A golf trolley that follows its player listens with an ultrasonic head on each side, and this arm holds the left one clear of the frame. It starts on a 22 mm aluminium upright that rises 80 mm for every 56 mm towards the player and 24 mm outward; from the point where the two centre lines meet, the head's seat lies level with it, 116 mm to the left and 169 mm towards the player, facing him. The 14 g head has a shank 18.8 mm across and 26 mm long behind a 22 mm flange, and its 3 mm lead must leave near the upright on the side away from the player, in rain and through the knocks of loading into a car, for 2,500 trolleys a year.

A tube is both bracket and conduit here. With 22 mm outside and a 1.5 mm wall its bore is 19 mm, which takes the head's 18.8 mm shank directly, and the flange closes the end flush. The head weighs next to nothing, so knocks matter more than load.

One right-angle bend of 72 mm radius brings the tube from straight outward to straight at the player. It leaves 97 mm straight at the tip, far more than the 26 mm shank needs. The root is notched to the slanting upright, so it seats by itself for welding. 6063 bends well while soft, welds well and is then aged to T6.

A 7 mm hole, 24 mm from the upright's centre line and on the side away from the player, lets the lead out through a grommet. It lies in the straight run before the bend and clear of the weld.

The model, in OpenSCAD:

```openscad
/*
Left sensor arm.

The origin lies on the floor under the middle of the drive axle; x runs to the right, y away from the player, z up.
The centre lines of arm and upright meet at (-99.2, 104.8, 435).
*/

$fn = 192;
eps = 0.01;

X = [1, 0, 0];
KNEE = [0, 165, 349];  // the middle hinge
HEAD = [0, 3, 691];  // the hinge of the handle and the bag cradle
RAKE = 35;  // of base tubes and uprights, from the vertical
TUBE_D = 22;
TUBE_WALL = 1.5;
KNEE_X = 73;
OUTER_SOCKET = 20;
UPRIGHT_KINK = 80;
UPRIGHT_X = 143;
UPRIGHT_FOOT_X = KNEE_X + OUTER_SOCKET;
ARM_Z = 435;
ARM_X = 215;
ARM_END_Y = -64;
ARM_BEND = 72;
ARM_HOLE_D = 7;
ARM_HOLE_AT = 24;
ARM_HOLE_DEPTH = 6;
ARM_GAP = 3;  // from the upright's centre line to the start of the tube

UP_RAKE = [0, cos(90 + RAKE), sin(90 + RAKE)];
UPRIGHT_FOOT = KNEE + X * UPRIGHT_FOOT_X;
UPRIGHT_CORNER = KNEE + X * UPRIGHT_X + UP_RAKE * ((KNEE[1] - HEAD[1]) / sin(RAKE));
UPRIGHT_KNEE = UPRIGHT_FOOT + UP_RAKE * UPRIGHT_KINK;
UPRIGHT_WAY = (UPRIGHT_CORNER - UPRIGHT_KNEE) / norm(UPRIGHT_CORNER - UPRIGHT_KNEE);
ARM_ROOT = UPRIGHT_KNEE + UPRIGHT_WAY * ((ARM_Z - UPRIGHT_KNEE[2]) / UPRIGHT_WAY[2]);

// The tube's section, set off from the axis of the bend.
module section() {
    translate([ARM_BEND, 0])
        difference() {
            circle(d = TUBE_D);
            circle(d = TUBE_D - 2 * TUBE_WALL);
        }
}

// Two straights, joined by a bend.
module tube() {
    bend_x = ARM_X - ARM_BEND;
    bend_y = ARM_ROOT[1] - ARM_BEND;
    root_length = bend_x - ARM_ROOT[0] - ARM_GAP;

    translate([bend_x, bend_y, ARM_Z]) {
        rotate_extrude(angle = 90)
            section();
        rotate([90, 0, 0])
            linear_extrude(bend_y - ARM_END_Y)
                section();
        rotate([0, 0, 90])
            rotate([90, 0, 0])
                translate([0, 0, -root_length])
                    linear_extrude(root_length)
                        section();
    }
}

// The fish mouth with which a tube sits on another.
module cope(at, along, d) {
    translate(at)
        rotate([0, acos(along[2] / norm(along)), atan2(along[1], along[0])])
            cylinder(d = d, h = 120, center = true);
}

module right_sensor_arm() {
    difference() {
        tube();
        cope(ARM_ROOT, UPRIGHT_WAY, TUBE_D);
        // the sensor lead comes out here
        translate(ARM_ROOT + [ARM_HOLE_AT, TUBE_D / 2 + eps, 0])
            rotate([90, 0, 0])
                cylinder(d = ARM_HOLE_D, h = ARM_HOLE_DEPTH + eps);
    }
}

mirror([1, 0, 0])
    right_sensor_arm();
```
